The battery and motors make the rear of a pool robot heavy in the water, and about 0.4 L of buoyancy is wanted behind the motor box. Positions are from the ground midway between the axles, rearward and up. The box's ribs form a leaning front limit, from 175.5 mm at height 35 to 170.5 at height 133. The rear shell's inside is at 208 mm, with a deck underside at height 156 that meets it in a slope. The deck begins at 170 mm, and two hooks of the housing above snap under that edge, reaching back to 170.8 mm and down to height 151. Screw heads on the box's rim reach height 41. Two posts, up to 13 mm thick, stand 54 mm each side of the middle, 198 mm back, and a charging socket begins 70 mm to one side. Water reaches it at up to 0.25 bar; 20,000 a year.

Bead foam, steamed to shape, fills this odd gap at little weight. The block is 136 mm wide in front and 134 mm at the rear, which clears the charging socket by 3 mm, and runs from height 42 to 155. Its front leans with the box's ribs, 0.3 mm off them, then back to 172 mm at the top, 1.2 mm clear of the hooks, and its rear stops at 207 mm. The section is about 36 cm², so with the cut-outs it displaces some 0.45 L and lifts over 4 N.

Two slots, 13.2 mm wide and open to the rear, straddle the posts and keep the block from moving sideways. The top follows the deck with 0.5 mm to spare, and its slope with 1 to 1.5 mm, so the deck holds the float down when it pushes up. In air it can settle only 0.6 mm, until its rear edge meets the chassis' sloping floor. Nothing fastens it. The slots open toward the rear, the way the mould opens.

CAD program (CadQuery, mm):

```python
"""Tail float. Foam between the motor box and the chassis' posts, which offsets the weight of pack and motors."""

import cadquery as cq

WALL = 3
DECK_Z = 159
FLOOR_Z = 20.5
TAIL_Y = 213
TAIL_Z = 46
CHAMFER_Y = 185
BAY_END = 170
SHOULDER = (187, 136)
TAIL_SCREWS = [(54, 198), (123, 198)]
TAIL_FLOAT_X = 68
TAIL_FLOAT_Z = 42
BASE_Z = 30
BASE_T = 4
BOX_Y = (4.5, 165.5)
BOX_Z = BASE_Z + BASE_T
BOX_TOP = 128
RIB_FOOT = 10
RIB_HEAD = 5
ROOF_RIB_H = 5


def across(corners, half=200.0):
    """A profile in y and z, carried across the robot."""
    return cq.Workplane("YZ").polyline(corners).close().extrude(half, both=True)


def chamfer_z(y):
    """Height of the chassis' rear chamfer."""
    return FLOOR_Z + (y - CHAMFER_Y) * (TAIL_Z - FLOOR_Z) / (TAIL_Y - CHAMFER_Y)


def tail_float_front():
    """The tail float's front face in y and z: it lies against the motor box's ribs."""
    clear = BOX_Y[1] + 0.3
    return [(clear + RIB_FOOT, BOX_Z + 1), (clear + RIB_HEAD, BOX_TOP + ROOF_RIB_H), (BAY_END + 2, DECK_Z - WALL - 0.5)]


(foot, head, top), (x, y), rear = tail_float_front(), TAIL_SCREWS[0], TAIL_Y - 6
plan = (
    cq.Workplane("XY")
    .polyline([(-TAIL_FLOAT_X, head[0] - 1), (TAIL_FLOAT_X, head[0] - 1), (TAIL_FLOAT_X - 1, rear), (1 - TAIL_FLOAT_X, rear)])
    .close()
    .extrude(200)
    .edges("|Z and >Y")
    .fillet(3)
)
floor = across([(0, 0), (0, TAIL_FLOAT_Z - 2), (rear - 4, TAIL_FLOAT_Z), (rear + 1, chamfer_z(rear + 1) + 4.5), (rear + 1, 0)])
post = (
    cq.Workplane("XY")
    .polyline([(x - 6.6, y - 7), (x + 6.6, y - 7), (x + 7, rear + 1), (x - 7, rear + 1)])
    .close()
    .extrude(200)
    .edges("|Z and <Y")
    .fillet(5)
)
foam = (
    across([foot, (rear + 1, foot[1]), (rear + 1, SHOULDER[1] - 3), (SHOULDER[0] - 2, top[1] - 0.2), top, head])
    .intersect(plan)
    .cut(floor)
    .cut(post)
    .cut(post.mirror("YZ"))
)

result = foam
```
